A nut is wanted that holds a propeller on its motor shaft and finishes the hub with a smooth nose. The shaft turns anticlockwise seen from above, up to 6,700 rpm.

Datum is the hub's flat top face, 26 mm across. The shaft has a right-hand M5 thread and stands 7 mm above it. Two pins under the hub drive the propeller, so its torque can't keep the nut tight; the nut has to stay on by itself through vibration. It holds down 12.5 N of thrust. Crews take propellers off for transport, so it must survive many removals with a simple bar. Make 100 a year.

The thrust is small; staying tight and lasting through many removals decide the design. I turn the nut from 6061-T6, as it spins and should be light, and bore it for a screw-locking steel wire insert. The insert's gripping coils hold the shaft, and its steel thread spares the aluminium. The grip wears, though: such inserts are usually proved for only some 15 removals. So the crew must feel for drag each time the nut goes on, and a nut that runs down freely by finger gets a new insert before it flies.

- The seat for the insert is 8.5 mm deep, which takes a 7.5 mm insert sunk 0.4 mm. The shaft's 7 mm therefore engages most of it.
- A 5.2 mm hole goes on to 12.5 mm, as run-out for the tap.
- A 3 mm cross hole at 11 mm takes the bar. It lies above the shaft's end, so the bar passes straight through.
- The base is 19 mm across and stays within the hub's face. The body is 25 mm high, with a flank of 16 mm radius running into a 7 mm nose. Everything but the cross hole is round about the axis, which keeps it in balance.

The part in FreeCAD (millimetres):

```python
"""Spinner RH. The propeller's nut; the gripping coils of its wire insert lock it on the shaft."""

import math
import FreeCAD as App
import Part
from FreeCAD import Vector

SPINNER_D, SPINNER_H, SPINNER_FLANK_R, SPINNER_NOSE_R = 19, 25, 16, 7
SPINNER_THREAD, SPINNER_DRILLED, TOMMY_D, TOMMY_Z = 8.5, 12.5, 3, 11
COIL_D = 6
COIL_DRILL = 5.2
COIL_POINT = 1.56


def spinner_arcs():
    """Where the flank's arc begins and where the nose's takes over: (radius, height) each."""
    inward, apart = SPINNER_FLANK_R - SPINNER_D / 2, SPINNER_FLANK_R - SPINNER_NOSE_R
    rise = math.sqrt(apart**2 - inward**2)
    start = SPINNER_H - SPINNER_NOSE_R - rise
    return (SPINNER_D / 2, start), (SPINNER_NOSE_R * inward / apart, start + SPINNER_FLANK_R * rise / apart)


def arc(start, end, centre, radius, angle):
    """An arc in the XZ plane from start to end, its middle at the given angle from +x."""
    middle = Vector(centre[0] + radius * math.cos(angle), 0, centre[1] + radius * math.sin(angle))
    return Part.Arc(Vector(start[0], 0, start[1]), middle, Vector(end[0], 0, end[1])).toShape()


flank, nose = spinner_arcs()
turn = math.asin((nose[1] - flank[1]) / SPINNER_FLANK_R)
outline = Part.makePolygon([Vector(x, 0, z) for x, z in (
    (0, SPINNER_H), (0, SPINNER_DRILLED + COIL_POINT), (COIL_DRILL / 2, SPINNER_DRILLED), (COIL_DRILL / 2, SPINNER_THREAD), (COIL_D / 2, SPINNER_THREAD),
    (COIL_D / 2, 0), (SPINNER_D / 2 - 0.4, 0), (SPINNER_D / 2, 0.4), flank)])
flank_arc = arc(flank, nose, (SPINNER_D / 2 - SPINNER_FLANK_R, flank[1]), SPINNER_FLANK_R, turn / 2)
nose_arc = arc(nose, (0, SPINNER_H), (0, SPINNER_H - SPINNER_NOSE_R), SPINNER_NOSE_R, (turn + math.pi / 2) / 2)
profile = Part.Face(Part.Wire(outline.Edges + [flank_arc, nose_arc]))
spinner = profile.revolve(Vector(0, 0, 0), Vector(0, 0, 1), 360)

tommy = Part.makeCylinder(TOMMY_D / 2, SPINNER_D + 2)
tommy.Placement = App.Placement(Vector(-(SPINNER_D + 2) / 2, 0, TOMMY_Z), App.Rotation(Vector(0, 1, 0), 90))
spinner = spinner.cut(tommy)

result = spinner
Part.show(result)
```
